Under a ball launcher's stirrer shaft a pin has to circle at a radius of 6.5 mm and rock a slotted lever. Your part holds that pin on the shaft. Datum: the shaft's lower end, z up.

The shaft is 5.9 mm across, with a 2 mm cross hole at z = 3.5 for a spring pin 18 mm long. The crank pin is a hardened dowel, 4 x 14 mm; it points down and must stand out at least 8 mm. The lever's top face passes at z = −0.7. A boss of the chassis ends at z = 7.5, and a motor cover comes within 10.2 mm of the shaft's axis.

If the lever is blocked, the shaft gives up to 0.76 N m before the motor cuts out, which is 117 N at the dowel, along its circle. It turns at about 40 rpm in dry rooms. We build 2,000 a year.

A plain disc is enough, parted off 19.05 mm free-cutting bar with no turning outside but a small chamfer. Its radius of 9.5 mm leaves 0.7 mm to the motor cover. The dowel's hole at 6.5 mm then has 1 mm of steel outside it and 1.5 mm toward the bore.

The disc is 6.9 mm thick and starts level with the shaft's end: 0.7 mm above the lever and 0.6 mm below the boss. The dowel is pressed 5.9 mm into a reamed 3.97 mm hole and stands out 8.1 mm.

The 6 mm bore slides onto the shaft and the spring pin drives it, through a 2 mm hole drilled across the disc at z = 3.5. At 0.76 N m each of the pin's two sections carries 760 / 5.9 = 129 N. The cross hole runs at right angles to the line from the shaft's axis to the dowel, so the two do not meet. Blackening is protection enough in dry rooms.

The part in FreeCAD (millimetres):

```python
"""Sweep crank."""

import FreeCAD as App
import Part
from FreeCAD import Vector

STIR_LOW = -8.5
CRANK_PIN_Z = -5
SWEEP_THROW = 6.5
SWEEP_PIN_D = 4

UP = Vector(0, 0, 1)
RIGHT = Vector(1, 0, 0)
CRANK_D, CRANK_H = 19.05, 6.9
CRANK_HOLES = [
    Part.makeCylinder((SWEEP_PIN_D - 0.03) / 2, CRANK_H + 0.8, Vector(0, SWEEP_THROW, -0.4), UP),
    Part.makeCylinder(1, CRANK_D + 0.8, Vector(-CRANK_D / 2 - 0.4, 0, CRANK_PIN_Z - STIR_LOW), RIGHT),
]

r = CRANK_D / 2
crank = Part.makeCylinder(r, CRANK_H).cut(Part.makeCylinder(3, CRANK_H + 0.8, Vector(0, 0, -0.4)))
top_edges = [e for e in crank.Edges if e.CenterOfMass.z > CRANK_H - 0.01]
crank = crank.makeChamfer(0.3, top_edges)
crank = crank.cut(CRANK_HOLES)

result = crank
Part.show(result)
```
